- Purpose: keeps a toy's motor-driven jaw shut between strokes and takes up the play in its gears.
- Datum: the jaw axis, jaw shut; distances are below and in front of it.
- It sits round a hub of 6.4 mm on that axis, in a space 4.9 mm long between gearbox wall and gear.
- Fixed rest: a face 4.0 mm behind the axis, from 6.8 to 8.8 mm below it.
- Moving rest: a 2 mm peg on the gear, 7 mm below and 5 mm in front. It swings 15 degrees toward the fixed rest as the jaw opens.
- The jaw's weight asks 0.001 N m. Torque wanted: at least 0.003 N m shut, at most 0.009 N m open, since the drive gives 0.011 N m.
- About three strokes a second in speech; greased, indoors.
- Quantity: 60,000 a year.

The spring has a hub to sit on and two rests on either side of it, which suits a torsion coil with two straight legs. It is coiled from 0.5 mm spring steel wire in one operation.

Fitted with the jaw shut, the spring has two and a half turns of 7.5 mm mean diameter, so its bore of 7 mm clears the hub by 0.3 mm all round. The coil takes 2.2 mm of the 4.9 mm length. The legs are 9 mm long and reach past both rests.

Counting 0.2 turn for the legs, the rate is 206,000 x 0.5⁴ / (64 x 7.5 x 2.7) = 9.9 N mm per radian. Wound by 25 degrees with the jaw shut, it gives 0.0043 N m; at 40 degrees, with the jaw open, 0.0069 N m. The wire then sees 32 x 6.9 / (π x 0.5³) = 560 MPa, low for spring wire that works this often.

The program draws the spring free, as it is coiled: legs spread 25 degrees apart, on 2.43 turns of 7.7 mm mean diameter. With the jaw shut the legs are parallel. Coiled to that shape it would give no torque there and only 0.0026 N m with the jaw open, so it would not hold the jaw shut.

The part in CadQuery (millimetres):

```python
"""Jaw spring, drawn free, as it is coiled. Fitted with the jaw shut, its legs are parallel.

z runs along the jaw axis, -x is down and +y is the front. The rear leg bears on the fixed rest, the front one on the gear's peg.
"""

import cadquery as cq

SPRING_WIRE = 0.5
SPRING_R = 3.75  # fitted, jaw shut
SPRING_TURNS = 2.5  # fitted, jaw shut
SPRING_PITCH = 0.7
SPRING_LEG = 9
SPRING_PRELOAD = 25  # degrees between the free legs, wound up when the jaw is shut

free_turns = SPRING_TURNS - SPRING_PRELOAD / 360
free_r = SPRING_R * SPRING_TURNS / free_turns  # the wire keeps its length
coil = cq.Wire.makeHelix(SPRING_PITCH, SPRING_PITCH * free_turns, free_r).rotate(
    cq.Vector(0, 0, 0), cq.Vector(0, 0, 1), -90
)
start, start_dir = coil.positionAt(0), coil.tangentAt(0)
end, end_dir = coil.positionAt(1), coil.tangentAt(1)

first = (
    cq.Workplane(cq.Plane(start - start_dir * SPRING_LEG, normal=start_dir))
    .circle(SPRING_WIRE / 2)
    .extrude(SPRING_LEG)
)
last = cq.Workplane(cq.Plane(end, normal=end_dir)).circle(SPRING_WIRE / 2).extrude(SPRING_LEG)
spring = (
    cq.Workplane(cq.Plane(start, normal=start_dir))
    .circle(SPRING_WIRE / 2)
    .sweep(coil, isFrenet=True)
    .union(first)
    .union(last)
)

result = spring
```
